Please design a bearing eye that is welded to the end of a rod. A robot has three: two on a levelling rod that sees 3.3 kN either way, and one on a spring balancer's rod that pulls with up to 17.5 kN. That makes 3,000 a year.

From the centre of the bearing: it is a sealed spherical roller bearing, 30 × 62 × 25, pushed in from the outer side. On the inner side the neighbouring link's face is 26 away, and a pin collar 48 across reaches in to the bearing. On the outer side a cover 72 across lies 23.1 away. The rod begins 90 from the centre, square to the pin. The levelling rod is a steel tube 34 × 4. The balancer's rod is solid, 70 across, with a hole 26 × 14 in its end. The eye swings slowly, indoors, and is painted.

The eye has to be weldable and carry a pull, which rules out iron. Cast steel gives the ring and its flowing neck in one piece, with little to machine.

The ring is 82 across and leaves 10 mm round the bearing. It is 44 wide, so it clears the link by 4 mm and the cover by 1.1. The bearing's bore is 0.03 under size for a tight fit and stops at a shoulder 54 across, which holds the outer ring and passes the 48 collar with 3 mm all round.

The neck tapers to about 34 at the weld, so it meets the tube flush. At 17.5 kN the weld's ring, 34 outside and 26 inside, sees 17,500 / 377 = 46 MPa. That counts on a weld through the full 4 mm, and a square shoulder would leave no groove to let the weld in. So the shoulder's outer edge has a bevel of 4 mm × 45°. It leaves 0.3 mm of the tube's wall to stand on, which the arc melts, and the spigot backs the weld. A spigot 25.7 across and 12 long centres the eye in the tube's bore. The hole in the balancer's rod has the same diameter, so one casting and one machining program serve both.

Without a vent, the air shut in the tube, or in the hole of the balancer's rod, would heat up and blow through the weld as it closes. So the eye has a hole 5 across and 30 deep down the spigot's axis, and a cross hole 4 across that meets it 75 from the bearing's centre. The neck keeps 910 mm² there, so the balancer's pull makes 17,500 / 910 = 19 MPa, and about three times that at the hole's edge, which cast steel carries. The vent stays open, as the eye works indoors.

The part in FreeCAD (millimetres):

```python
"""Lower rod eye."""

import math

import FreeCAD as App
import Part
from FreeCAD import Vector

STOCK, LEAD_IN = 3, 0.8
RING_GRIP = 0.03
DRILL_POINT = 140


def level(z, x=0):
    return App.Placement(Vector(x, 0, z), App.Rotation())


def front(x):
    return App.Placement(Vector(x, 0, 0), App.Rotation(Vector(0, 1, 0), 90))


ROD_D, ROD_WALL, EYE_W, EYE_NECK, EYE_SPIGOT = 34, 4, 44, 90, 12
EYE_R = {"Lower": 41, "Upper": 50}
EYE_BEARING = (30, 62, 25)
WELD_LAND = 0.3  # what the weld's bevel leaves of the shoulder under the tube's wall
VENT_X, VENT_D, VENT_L = 75, (5, 4), 30  # lets the air out as the eye is welded on: a hole down the spigot, and one across the neck


def outline(*corners):
    """The face inside corners (r, z), or (r, z, radius) where a corner is rounded."""
    points, bends = [Vector(c[0], 0, c[1]) for c in corners], []
    for k, corner in enumerate(corners):
        here = points[k]
        if len(corner) == 2:
            bends.append([here])
            continue
        back = (points[k - 1] - here).normalize()
        on = (points[(k + 1) % len(points)] - here).normalize()
        half, r = math.acos(back.dot(on)) / 2, corner[2]
        middle = (back + on).normalize()
        bends.append([here + back * (r / math.tan(half)), here + middle * (r / math.sin(half) - r), here + on * (r / math.tan(half))])
    edges = []
    for bend, after in zip(bends, bends[1:] + bends[:1]):
        if len(bend) > 1:
            edges.append(Part.Arc(*bend).toShape())
        edges.append(Part.LineSegment(bend[-1], after[0]).toShape())
    return Part.Face(Part.Wire(edges))


def spun(corners, plane):
    """A half section (r, z) turned about the plane's normal."""
    solid = outline(*corners).revolve(Vector(0, 0, 0), Vector(0, 0, 1), 360)
    solid.Placement = plane
    return solid


def hole(plane, d, depth, above):
    r = d / 2
    point = r / math.tan(math.radians(DRILL_POINT / 2))
    return spun([(0, -depth - point), (r, -depth), (r, above), (0, above)], plane)


def eye_outside(r):
    half = EYE_W / 2 + 2
    back = App.Placement(Vector(0, 0, 0), App.Rotation(Vector(0, 0, 1), 180))
    ring = spun([(0, -half), (r - 1, -half, 7), (r, 0), (r - 1, half, 7), (0, half)], back)
    neck = spun([(0, 25), (21.5, 25), (20.5, r + 8, 60), (ROD_D / 2 + 0.5, EYE_NECK - 12, 60), (ROD_D / 2, EYE_NECK + EYE_SPIGOT + 2), (0, EYE_NECK + EYE_SPIGOT + 3)], front(0))
    return ring.fuse(neck)


def eye_cuts(r):
    top, end, above = EYE_W / 2, EYE_NECK + EYE_SPIGOT, STOCK + 1
    bearing_r, bearing_depth = (EYE_BEARING[1] - RING_GRIP) / 2, (EYE_W + EYE_BEARING[2]) / 2
    spigot_r = (ROD_D - 2 * ROD_WALL - 0.3) / 2
    return [
        Part.makeCylinder(r + 2, above, Vector(0, 0, -top - above)),
        Part.makeCylinder(r + 2, above, Vector(0, 0, top)),
        Part.makeCylinder(27, EYE_W + 0.5 + above, Vector(0, 0, -top - 0.5)),
        spun([(0, -bearing_depth), (bearing_r, -bearing_depth), (bearing_r, -LEAD_IN), (bearing_r + LEAD_IN, 0), (bearing_r + LEAD_IN, above), (0, above)], level(top)),
        Part.makeCylinder(22, above, Vector(end, 0, 0), Vector(1, 0, 0)),
        spun([(spigot_r, 0), (35, 0), (35, EYE_SPIGOT + 1), (spigot_r, EYE_SPIGOT + 1)], front(EYE_NECK)),
        hole(front(end), VENT_D[0], VENT_L, 1),
        hole(level(ROD_D / 2, VENT_X), VENT_D[1], ROD_D / 2, 4),
    ]


def weld_bevel():
    """What the shoulder's outer edge loses at 45 degrees, to let the weld in through the tube's whole wall."""
    root = ROD_D / 2 - ROD_WALL + WELD_LAND
    return spun([(root - 0.2, 0.2), (root + 6, -6), (root + 6, 0.2)], front(EYE_NECK))


r = EYE_R["Lower"]

part = eye_outside(r).removeSplitter()
for tool in eye_cuts(r):
    part = part.cut(tool)
part = part.cut(weld_bevel())

result = part.removeSplitter()
Part.show(result)
```
